A flat nylon 6 strip, 4 x 0.6 mm, pulls each digit of a robot hand shut and pushes it open. Design the fitting that anchors the strip's upper end inside the fingertip.

The fingertip is a small channel of folded aluminium. Your part lies on the inside of its web and is held by one M2 screw through the web, with a nut of 4 mm across flats on your side. Taking the screw as datum, the web's flat is 7.1 mm wide between the bends and runs from 4.3 mm below to 4.2 mm above. The strip arrives from below along the web's face, and it may be pierced for the screw. As the digit bends, two heels of the next link swing past on either side of the strip. They are 6.8 mm apart and come up to 2.5 mm below the screw.

A blocked finger pulls with up to 67 N, a thumb blocked at half stroke with about 95 N. The strip must go in from the tip together with your part. We need 3,000 a year.

A hole alone would leave the 4 mm strip only 1.8 mm of width to carry the pull. So I weld the strip along its whole end to a thicker piece and put the screw through both. Ultrasonic welding wants the same plastic on both sides, hence nylon 6.

The eye is 1.5 mm thick with a groove 4.2 mm wide and 0.6 deep. The strip lies in it flush, so eye and strip both rest on the web. The lap is 7.4 mm long: 4 x 7.4 less the 2.2 mm hole leaves about 26 mm² of weld, and 95 N gives under 4 MPa.

It is 7 mm wide and nearly fills the flat between the bends, so it can't turn under the nut. The lower end tapers to 5.8 mm to clear the next link's heels, and the upper corners are rounded.

Milling a batch from taped-down sheet needs no mould, which 3,000 small pieces a year wouldn't pay for.

CAD program (CadQuery, mm):

```python
"""Tie eye. The head of a strip, which is welded into its groove. Its origin lies on the fingertip's web, under the screw."""

import cadquery as cq

CLEAR = {2: 2.2, 3: 3.2}
STRIP_WIDTH, STRIP = 4, 0.6  # as thick as the servo can bend into a fist at about its rated torque
EYE, EYE_WIDTH, EYE_ENDS, EYE_NECK = 1.5, 7, (-4.2, 3.2), 5.8
GROOVE_WIDTH = STRIP_WIDTH + 0.2

(low, high), x = EYE_ENDS, EYE_WIDTH / 2

eye = (
    cq.Workplane("XZ")
    .polyline([(EYE_NECK / 2, low), (x, low + 3), (x, high), (-x, high), (-x, low + 3), (-EYE_NECK / 2, low)])
    .close()
    .extrude(EYE)
    .edges("|Y")
    .edges(">Z")
    .fillet(1.5)
    .cut(cq.Workplane("XY").box(GROOVE_WIDTH, 2 * STRIP, 2 * EYE_WIDTH))
    .faces("<Y")
    .workplane(origin=(0, 0, 0))
    .hole(CLEAR[2])
)

result = eye
```
